A gearmotor drives a roller conveyor through an elastic ribbed belt, and this part sits on the motor's shaft. The shaft is 15 mm thick and ends 32 mm from the gearbox face, with a 5 mm key from 11 to 31 mm. The belt is a PJ type with three ribs at 2.34 mm pitch; its middle runs 16 mm from the gearbox face, to a roller whose belt track is 43 mm across and which must turn as fast as the motor. The belt slips at about 2.5 N m, though the motor can give 18. It runs at 175 rpm, starting and stopping all day. Each conveyor has one, so 50 a year.

Equal speed means an equal diameter, so the track is 43 mm. The belt then pulls with at most 2.5 / 0.0215 = 116 N, and 6061-T6 turned from bar is ample.

Three V-grooves of 40°, 2.2 mm deep, match the ribs. They are centred 8 mm from the inner end of a 15 mm wide rim, so that end stands 8 mm off the gearbox when the belt is in line. Beyond the rim a 30 mm hub brings the length to 23 mm and ends 1 mm short of the shaft's end.

A broached keyway carries the torque. Two M4 set screws in the hub keep the pulley in place along the shaft, one on the key and one at 90° on the shaft itself. Between them they also take up the play that constant starts would otherwise hammer.

CAD program (CadQuery, mm):

```python
"""Ribbed pulley. z = 0 is its inner end, 8 mm from the gearbox face, and z points to the shaft's end."""

import math
import cadquery as cq

KEY_SIZES = {10: (3, 1.8, 1.4), 14: (5, 3, 2.3), 15: (5, 3, 2.3)}
JOURNAL = 15
TRACK_D = 43
RIB = 2.34
RIB_DEEP = 2.2


def turned(profile):
    """A profile of (radius, z) revolved about z."""
    return cq.Workplane("XZ").polyline(profile).close().revolve(360, (0, 0, 0), (0, 1, 0))


def keyway(bore, length):
    wide, _, deep = KEY_SIZES[bore]
    return cq.Workplane("XY").box(bore / 2 + deep, wide + 0.02, length, centered=(False, True, False))


RIBBED_HUB, RIBBED_TRACK, RIBBED_SCREW_Z, RIBBED_L, RIB_TIP, RIB_ANGLE = 30, 8, 19, 23, 0.4, 40
RIBBED_PULLEY = [(7.51, 0), (TRACK_D / 2, 0), (TRACK_D / 2, 15), (RIBBED_HUB / 2, 15), (RIBBED_HUB / 2, RIBBED_L), (8.01, RIBBED_L), (7.51, RIBBED_L - 0.5)]
RIB_GROOVES = [RIBBED_TRACK + k * RIB for k in (-1, 0, 1)]


def make_ribbed_pulley():
    r, root, mouth = TRACK_D / 2, TRACK_D / 2 - RIB_DEEP, RIB_TIP / 2 + RIB_DEEP * math.tan(math.radians(RIB_ANGLE / 2))
    pulley = turned(RIBBED_PULLEY)
    for z in RIB_GROOVES:
        pulley = pulley.cut(turned([(r, z - mouth), (r, z + mouth), (root, z + RIB_TIP / 2), (root, z - RIB_TIP / 2)]))
    pulley = pulley.cut(keyway(JOURNAL, RIBBED_L))
    screw_hole = cq.Workplane("YZ", origin=(0, 0, RIBBED_SCREW_Z)).circle(4 / 2).extrude(RIBBED_HUB)
    for turn in (0, 90):
        pulley = pulley.cut(screw_hole.rotate((0, 0, 0), (0, 0, 1), turn))
    return pulley


result = make_ribbed_pulley()
```
